Low down on each side of an armchair, a rail ties the front leg to the rear one, so that the side does not rack when the sitter leans back.

- The legs' facing sides are 332 mm apart. Each leg is 38 mm wide across the chair and 36 mm deep along this rail.
- Round grooves, 1.2 mm deep and cut at 2.4 mm radius, run up the legs past this rail: two on each leg's outer side, 10.5 mm to either side of its middle, and two on the front of each front leg, 11.5 mm to either side.
- The rail's centre is 98 mm above the floor, on the legs' centre line.
- At the same height, another rail's joint enters each leg from the inner side and needs the wood up to the leg's centre plane.
- The legs will be cut to suit this rail's joints.
- 450 N of push on the back is shared by two sides.
- Heated rooms, dry in winter and damp in summer.
- 400 a year.

What resists racking here is the joint, so I want the longest tenon that the leg can hold. It runs 31 mm into the 36 mm leg; with 0.5 mm of room for glue, 4.5 mm of wood stays closed beyond it, and about 3.5 mm where a groove in the front leg passes the mortise's corner.

The cross rail needs the inner half of the leg. I therefore move the 10 mm tenon outward by 5 mm, so that its inner cheek lies on the leg's centre plane and 9 mm of leg remains outside it, or 7.8 mm under the grooves. The tenon keeps the rail's full height of 26 mm, which gives about 800 mm² for glue on the outer cheek and, where the cross rail's mortise opens, about 540 on the inner one.

The rail is 24 × 26 mm walnut, with shoulders round the tenon's sides that stop the joint from turning. Edges are eased to 2 mm, and the tenon's tip has a 1.5 mm radius to lead it in. It is planed strip, tenoned and eased on the router. Both ends are alike, so one piece serves either side.

The part in CadQuery (millimetres):

```python
"""Side stretcher, from its centre, which lies 98 mm above the floor; x runs along it, and -y points out of the chair."""

import cadquery as cq

LEAD = 1.5  # radius at a tenon's tip, which leads it in
TENON = 10  # thickness of the main tenons
EASE = 2  # radius of eased edges
LEG_D = 36
LEG_Y = 184
LEG_IN_Y = LEG_Y - LEG_D / 2
STRETCHER_W = 24
STRETCHER_H = 26
SIDE_TENON_L, SIDE_TENON_OUT = 31, 5  # the side tenons run nearly through the legs; a stretcher's lies outward of the middle

half = LEG_IN_Y
long = SIDE_TENON_L
out = SIDE_TENON_OUT

tenon = (
    cq.Workplane("XY", origin=(half, -out, 0))
    .box(long, TENON, STRETCHER_H, centered=(False, True, True))
    .edges("|Z and >X")
    .fillet(LEAD)
)

rail = (
    cq.Workplane("XY")
    .box(2 * half, STRETCHER_W, STRETCHER_H)
    .edges("|X")
    .fillet(EASE)
    .union(tenon)
    .union(tenon.mirror("YZ"))
)

result = rail
```
